A servo motor drives a lift screw by a toothed belt. The part wanted carries the motor and lets a fitter tension the belt by sliding it.

Datum: the motor's axis; y is the way of sliding.

- Motor: 80 mm square flange on top, 70 mm pilot 3 mm high, four M6 screws on a 90 mm circle at 45°. They are 14 mm long and pass an 8 mm flange.
- Below: a steel seat with M6 threads at x ±54, y ±25. Its pocket is 132 mm wide and 12.7 mm deep, has inner corners of 9 mm radius, and reaches 51 mm toward the screw; the other way it is open.
- The pocket's floor has a window 88 mm wide in x for pulley and belt.
- Travel: 5 mm each way.
- Motor of 4 kg; peak torque 6.4 N m on a 38 mm pulley, so 335 N of belt pull, 25 mm below the seat.
- Indoors, some grease. 300 a year.

Loads are small: 335 N of belt pull and a 4 kg motor. What matters is a flat plate with room for four slots and enough thread. A 6.35 mm S235 plate gives the motor's screws 6 mm of thread, one diameter, which is ample in steel. In aluminium the same thread would be weaker for a screw that is undone at service.

The outline is 128 x 88 mm. In x this leaves 2 mm to each pocket wall and 20 mm of bearing beyond the window on both sides, where the clamping screws sit. The slots are 6.6 x 16.6 mm, which is an M6 clearance hole plus 5 mm each way.

A 70.4 mm hole takes the pilot with 0.4 mm of play, because the belt's tension sets the motor's place anyway. The laser cuts outline, slots and holes in one go, and only the four M6 threads are added. Zinc plating keeps the sliding faces free of rust without paint build-up.

The part in CadQuery (millimetres):

```python
"""Motor plate. z = 0 is its top."""

import cadquery as cq

CLEAR = {6: 6.6}

# Lift motor
pilot = 70
bolt_r = 45

# Motor plate
length = 128
width = 88
t = 6.35
screws = (54, 25)
travel = 5

plate = (
    cq.Workplane("XY")
    .rect(length, width)
    .extrude(-t)
    .edges("|Z")
    .fillet(5)
)

pilot_hole = cq.Workplane("XY").circle((pilot + 0.4) / 2).extrude(-t)
bolt_holes = cq.Workplane("XY").polarArray(bolt_r, 45, 360, 4).circle(6 / 2).extrude(-t)
slots = (
    cq.Workplane("XY")
    .rarray(2 * screws[0], 2 * screws[1], 2, 2)
    .slot2D(CLEAR[6] + 2 * travel, CLEAR[6], 90)
    .extrude(-t)
)

result = plate.cut(pilot_hole).cut(bolt_holes).cut(slots)
```
